This gear is the second reduction in a small toy gearbox. It runs free on a fixed 2 mm steel pin at about 940 rpm, greased, in both directions.

Heights are from the cover's boss, on which one end runs; the case's boss stands at 10.2 mm. The cover's boss has a recess round the pin, 3.2 mm across and 0.5 mm deep.

The driver is a 10-tooth pinion at 3.7 to 7.1 mm. The driven wheel has 32 teeth and lies at 7.15 to 9.65 mm. Both are 10.5 mm away from the pin, module 0.5, 20 degrees, with profile shifts of +0.3 and −0.3. Each stage reduces 3.2 times. Below the driver, from 1.4 to 3.7 mm, the rim of a disc passes 2.0 mm from the pin's axis.

The worst torque is 0.017 N m, when a clutch further on slips. We need 200,000 a year.

At 10.5 mm centres and module 0.5, a reduction of 3.2 gives a 32-tooth wheel and a 10-tooth pinion. They are moulded as one piece in acetal, which runs on steel with little grease.

The slip torque puts 0.017/0.0025 = 6.8 N on the pinion. Over the shared face of 2.5 mm that is about 18 MPa at the tooth root. The pinion is shifted outward by 0.3 module, which thickens its roots and leaves 1 mm of wall over the bore. Its face is 3.4 mm, so it covers the driven wheel with end play at either limit.

The hub is 3.7 mm across, because the neighbouring disc passes 2.0 mm from the axis. It is 4 mm long and holds the wheel at the driver's height. Its end takes the ring gate, whose stump turns in the cover's recess. A shallow ring groove thins the wheel's web. The bore is 2.1 mm and straight.

CAD program (CadQuery, mm):

```python
"""Compound gear. z = 0 is the wheel's face toward the cover; the hub's end, at z = -4, runs on the cover's boss."""

import math
import cadquery as cq

MODULE = 0.5
PRESSURE = 20
SHIFT = 0.3
BACKLASH = 0.08
ADDENDUM, DEDENDUM = 0.95, 1.2  # in modules
PINION_TEETH = 10
WHEEL_TEETH = 32
GEAR_HUB_D = 3.7
GEAR_HUB = 4
GEAR_FACE = 2.5
PINION_FACE = 3.4
GEAR_BORE = 2.1


def slope(degrees):
    return math.tan(math.radians(degrees))


def turned(profile):
    """A body of revolution about z, from its half section (r, z)."""
    return cq.Workplane("XZ").polyline(profile).close().revolve(360, (0, 0), (0, 1))


def involute(angle):
    return math.tan(angle) - angle


def half_tooth(teeth, shift, radius):
    """Half the angle that a tooth spans at this radius."""
    pressure = math.radians(PRESSURE)
    base = MODULE * teeth / 2 * math.cos(pressure)
    at_pitch = (math.pi / 2 + 2 * shift * math.tan(pressure) - BACKLASH / 2 / MODULE) / teeth
    return at_pitch + involute(pressure) - involute(math.acos(min(base / radius, 1)))


def spur(teeth, start, end):
    """Involute teeth, the first on +x. Pinions are shifted outward, wheels inward."""
    shift = SHIFT if teeth < 17 else -SHIFT
    root, tip = (MODULE * (teeth / 2 + shift + h) for h in (-DEDENDUM, ADDENDUM))
    foot = max(root, MODULE * teeth / 2 * math.cos(math.radians(PRESSURE)))
    radii = [foot + (tip - foot) * t for t in (0, 0.12, 0.35, 0.65, 1)]

    def point(radius, k, way):
        angle = 2 * math.pi * k / teeth
        if way:
            angle += way * half_tooth(teeth, shift, radius)
        return radius * math.cos(angle), radius * math.sin(angle)

    outline = cq.Workplane("XY", origin=(0, 0, start)).moveTo(*point(root, 0, -1))
    for k in range(teeth):
        if foot > root:
            outline = outline.lineTo(*point(foot, k, -1))
        outline = (
            outline.spline([point(radius, k, -1) for radius in radii[1:]], includeCurrent=True)
            .threePointArc(point(tip, k, 0), point(tip, k, 1))
            .spline([point(radius, k, 1) for radius in radii[-2::-1]], includeCurrent=True)
        )
        if foot > root:
            outline = outline.lineTo(*point(root, k, 1))
        outline = outline.threePointArc(point(root, k + 0.5, 0), point(root, (k + 1) % teeth, -1))
    return outline.close().extrude(end - start)


def bore(d, start, end, lead=0.3):
    """A straight bore with a lead-in at its upper end."""
    return turned([(0, start), (d / 2, start), (d / 2, end - lead), (d / 2 + lead, end), (0, end)])


hub = turned([
    (0, -GEAR_HUB),
    (GEAR_HUB_D / 2, -GEAR_HUB),
    (GEAR_HUB_D / 2 + GEAR_HUB * slope(0.6), 0),
    (0, 0),
])

result = (
    spur(WHEEL_TEETH, 0, GEAR_FACE)
    .cut(turned([(2.6, 0), (6, 0), (5.8, 1), (2.8, 1)]))
    .union(hub)
    .union(spur(PINION_TEETH, GEAR_FACE, GEAR_FACE + PINION_FACE))
    .cut(bore(GEAR_BORE, -GEAR_HUB, GEAR_FACE + PINION_FACE))
)
```
